A forklift driver may set a pallet down on the end of a vehicle's deck. The rail across the vehicle's nose then takes the blow.

Datum: vehicle centre on the floor, x across, y along, z up.
- Load: 5.6 kN down at x 0, spread over 86 mm.
- Each end joins a 25 × 60 mm tube swept back by 20°, with the outer corner at x ±157.5, y 647.5. These tubes carry the load on to side rails 825 mm apart.
- The deck's frame lies on top at z 247. Two screw heads, 10.5 mm across and 3.3 mm high, hang below that plane at x ±29, in the rail's middle line.
- A sensor's cap reaches z 183 just underneath.
- The body's skin lies on the outer face, y 647.5, and is held there by an M6 screw at x 0, z 212.
- 200 a year.

Taken as a beam between the side rails, the nose sees 2.8 kN × 0.38 m = 1.07 kN m beside the screw heads. There the top wall must be open, which is the weakest section.

A 60 × 25 mm tube leaves 4 mm over the sensor. With a 4 mm wall its section modulus at a 13 mm hole is about 5,800 mm³, so the stress is 185 MPa. A 2.5 mm wall would give about 260 MPa. I take the 4 mm wall in S355, which keeps a factor of 1.9 to yield without counting on help from the deck's frame.

The tube is sawn with 10° mitres, half the sweep at each end. The two 13 mm holes go through the top wall only and clear the screw heads. The thick wall also gives the skin's M6 screw four full threads, so it needs no nut. Three 8 mm holes are in the inner face.

The model, in OpenSCAD:

```openscad
// Nose rail, along x from the middle of one sawn end, with its outer face toward -y and z 0 at mid-height.
//
// In the vehicle it is turned half round about z, with its origin at x 155.3, y 635, z 217.

$fn = 96;

BOTH = [1, -1];
TUBE = 25;
UPPER_H = 60;
NOSE_WALL = 4;
NOSE_R = 5;
SWEEP = 20;  // of the tubes that join the rail's ends
NOSE_MITRE = SWEEP / 2;
NOSE_X = 157.5;
FRAME_Z1 = 247;
RING_NOSE_X = NOSE_X - TUBE / 2 * tan(NOSE_MITRE);
UPPER_Z = FRAME_Z1 - UPPER_H / 2;
ACCESS_D = 13;
RING_HOLE_D = 8;
RING_HOLE_Z = 200;
NOSE_HOLE_X = 135;
STOP_SCREW = 29;
SEAM_Z = [33, 101, 212];
SEAM_SCREW_D = 6;
LENGTH = 2 * RING_NOSE_X;
eps = 0.01;

module rounded_rectangle(w, h, r) {
    offset(r) square([w - 2 * r, h - 2 * r], center = true);
}

// Tube with both ends sawn to the mitre.
module mitred_tube() {
    run = TUBE * tan(NOSE_MITRE);
    intersection() {
        translate([-TUBE, 0, 0])
            rotate([90, 0, 90])
                linear_extrude(LENGTH + 2 * TUBE)
                    difference() {
                        rounded_rectangle(TUBE, UPPER_H, NOSE_R);
                        rounded_rectangle(TUBE - 2 * NOSE_WALL, UPPER_H - 2 * NOSE_WALL, NOSE_R - NOSE_WALL);
                    }
        linear_extrude(UPPER_H + 2, center = true)
            polygon([
                [-run, -TUBE],
                [LENGTH + run, -TUBE],
                [LENGTH - run, TUBE],
                [run, TUBE]
            ]);
    }
}

// Cuts through one wall, from a point on its outer face.
module wall_hole(at, turn, d) {
    translate(at)
        rotate(turn)
            translate([0, 0, -eps])
                cylinder(d = d, h = NOSE_WALL + 1 + eps);
}

difference() {
    mitred_tube();

    // room for the screw heads under the deck's frame
    for (a = BOTH)
        wall_hole([RING_NOSE_X + a * STOP_SCREW, 0, UPPER_H / 2], [180, 0, 0], ACCESS_D);

    // In the rail's inner face.
    for (k = [-1, 0, 1])
        wall_hole([RING_NOSE_X + k * NOSE_HOLE_X, TUBE / 2, RING_HOLE_Z - UPPER_Z], [90, 0, 0], RING_HOLE_D);

    // Tapped hole in the outer face.
    wall_hole([RING_NOSE_X, -TUBE / 2, SEAM_Z[2] - UPPER_Z], [-90, 0, 0], SEAM_SCREW_D);
}
```
